- A glowing collar round the throat of a toy robot. The whole band should light up, not two dots.
- Places are given from the robot's middle plane (out), the torso's seam plane (forward) and the floor (high), in mm.
- It lies on the chest's sloping top. In the middle this falls from 20 forward, 297.5 high to 48 forward, 279 high; at 40 out, from 18 forward, 301.5 high to 42 forward, 280 high. The creases are rounded.
- Two 3 mm lamps, 27 out and 284.5 high, shine forward through the chest. Their tips end 2.4 under its surface.
- Keep clear of the throat (17.8 out and 36.3 forward at 286 high), of ribs that start 43 out, and of trim below, whose top edge rises from 272 high at 25 out to 281 at 51 out.
- Indoor use, children's hands, falls from 0.9 m.
- 100,000 a year.

Two lamps have to light a band some 80 mm wide, so the light needs a path along it. I make the collar a hollow U: a rim stands 2 mm over the chest, and inside it a crown rises to 3.6 mm over a channel 1.8 mm high. Both lamps shine into that channel.

Translucent ABS, injection moulded, spreads the light and stands knocks. The wall over the channel is 1.8 mm thick and its sides 3.4 mm. The thinnest place is the 1.4 mm between the channel's upper corner and the foot of the crown.

The underside follows the chest's own surface with 0.08 mm for cement. The channel stays 3.4 mm inside the edge, which leaves a land of that width all round to bond and to keep light from leaking out.

The slope leans, so the lens is built in a plane tilted 35 degrees forward, nearly parallel to it in the middle. All edges are drafted 1.5 degrees along that plane's normal, and the mould opens that way without slides. The inner edge passes round the throat, and the ends stay inside the shoulder ribs.

The part in CadQuery (millimetres):

```python
"""Collar lens, in the tilted plane's own coordinates.

The origin lies in the robot's middle plane, 34 forward and 290 high. x runs out to the robot's left,
y back and up the slope, and z along the plane's normal, up and forward.
The chest is first drawn from the robot's datum, with -y forward and z up from the floor.
"""

import math
import cadquery as cq

DRAFT = 1.5
BOND = 0.08
PAST = 3


def both(half):
    """An outline that is symmetric about u = 0, from its half."""
    return [*half, *[(-c[0], *c[1:]) for c in reversed(half) if c[0]]]


def flipped(corners):
    return [(-c[0], *c[1:]) for c in corners]


CHEST_X = 54.5
CHEST = [  # x, underside, lower crease, depth, upper crease, depth of the shoulder, top
    (0, 237, 245, 48, 279, 20, 300),
    (24, 237, 245, 47.5, 279, 20, 301.5),
    (40, 239, 247, 42, 280, 18, 304),
    (CHEST_X, 243, 254, 33, 282, 15, 303),
]
COLLAR_PLANE = cq.Plane((0, -34, 290), (1, 0, 0), (0, -math.sin(math.radians(35)), math.cos(math.radians(35))))
COLLAR = both([(26, -20, 30), (42, 0, 26), (39, 24, 3), (24, 22, 2), (21, -1, 14), (10, -9.5, 14)])
OVERLAY_T, COLLAR_CROWN = 1.6, (2, 3.6, 1.8)  # the crown's distance from the collar's edge, its height, and that of the hollow under it
LENS_T = 1.4


def slope(angle):
    return math.tan(math.radians(angle))


def sides(corners):
    """The direction of each side."""
    points = [cq.Vector(c[0], c[1]) for c in corners]
    return [(b - a).normalized() for a, b in zip(points, points[1:] + points[:1])]


def inset(corners, by):
    """The counterclockwise outline moved inward."""
    ways = sides(corners)
    moved = []
    for k, (x, y, r) in enumerate(corners):
        turn = ways[k - 1].cross(ways[k]).z
        shift = (ways[k] - ways[k - 1]) * (by / turn)
        moved.append((x + shift.x, y + shift.y, max(r - math.copysign(1, turn) * by, 0.3)))
    return moved


def outline(corners, origin, u, v, blended=False):
    """A closed wire of lines and corner arcs, in the plane of u and v. Blended: with parabolas for the arcs."""
    ways = sides(corners)
    count = len(corners)
    half = [ways[k - 1].getAngle(ways[k]) / 2 for k in range(count)]
    back = [c[2] * math.tan(h) for c, h in zip(corners, half)]
    room = [
        0.94 * math.dist(corners[k][:2], corners[(k + 1) % count][:2]) / max(back[k] + back[(k + 1) % count], 1e-9)
        for k in range(count)
    ]
    runs = []
    for k, c in enumerate(corners):
        at, cut = cq.Vector(c[0], c[1]), back[k] * min(1, room[k - 1], room[k])
        middle = at if blended else at + (ways[k] - ways[k - 1]).normalized() * (cut * math.tan(half[k] / 2))
        run = [at - ways[k - 1] * cut, middle, at + ways[k] * cut] if cut else [at]
        runs.append([origin + u * p.x + v * p.y for p in run])
    edges = []
    for run, following in zip(runs, runs[1:] + runs[:1]):
        if len(run) > 1:
            edges.append(cq.Edge.makeBezier(run) if blended else cq.Edge.makeThreePointArc(*run))
        edges.append(cq.Edge.makeLine(run[-1], following[0]))
    return cq.Wire.assembleEdges(edges)


def pad(corners, z0=-22, z1=14):
    """The outline extruded from z0 to z1, narrowing by its draft. It has its true size at z = 0."""
    wires = [
        outline(inset(corners, z * slope(DRAFT)), cq.Vector(0, 0, z), cq.Vector(1, 0, 0), cq.Vector(0, 1, 0))
        for z in (z0, z1)
    ]
    return cq.Workplane(obj=cq.Solid.makeLoft(wires, True))


def eased(rows, count):
    """Rows at even steps, on curves through the given ones that never overshoot them."""
    steps = [b[0] - a[0] for a, b in zip(rows, rows[1:])]
    rates = [[(v - u) / h for u, v in zip(a, b)] for a, b, h in zip(rows, rows[1:], steps)]
    slopes = [
        rates[0],
        *([2 * p * q / (p + q) if p * q > 0 else 0 for p, q in zip(a, b)] for a, b in zip(rates, rates[1:])),
        rates[-1],
    ]
    out = []
    for i in range(count):
        s, k = i * sum(steps) / (count - 1), 0
        while k < len(steps) - 1 and s > steps[k]:
            s, k = s - steps[k], k + 1
        t, h = s / steps[k], steps[k]
        out.append([
            (1 + 2 * t) * (1 - t) ** 2 * a + t * (1 - t) ** 2 * h * p + t * t * (3 - 2 * t) * b + t * t * (t - 1) * h * q
            for a, b, p, q in zip(rows[k], rows[k + 1], slopes[k], slopes[k + 1])
        ])
    return out


def chest_section(under, low, depth, high, shoulder, top):
    return [(under, -PAST, 0), (under + 1.5, depth - 9, 4), (low, depth, 5), (high, depth, 16), (top - 2.5, shoulder, 26), (top, -PAST, 0)]


def chest(count=11):
    """The front half of the chest, a flowing loft ended flat at its seam. Its ends lean in with the depth, for draft."""
    wires = []
    for k, (x, *row) in enumerate(eased(flipped(CHEST[:0:-1]) + CHEST, count)):
        tilt = slope(DRAFT) * (1 - 2 * k / (count - 1))
        wires.append(outline(chest_section(*row), cq.Vector(x, 0, 0), cq.Vector(0, 0, 1), cq.Vector(tilt, -1, 0), blended=True))
    behind = cq.Workplane(origin=(0, 0, 300)).box(1000, 200, 1000, centered=(True, False, True))
    return cq.Workplane(obj=cq.Solid.makeLoft(wires)).cut(behind)


skin = cq.Workplane(obj=chest().solids().val().moved(COLLAR_PLANE.location.inverse))

# The channel under the crown, along which the light spreads.
collar_hollow = pad(inset(COLLAR, COLLAR_CROWN[0] + LENS_T)).intersect(skin.translate((0, 0, COLLAR_CROWN[2])))

overlay = pad(COLLAR).intersect(skin.translate((0, 0, OVERLAY_T + 0.4)))
crown = pad(inset(COLLAR, COLLAR_CROWN[0])).intersect(skin.translate((0, 0, COLLAR_CROWN[1])))

result = overlay.union(crown).cut(skin.translate((0, 0, BOND))).cut(collar_hollow)
```
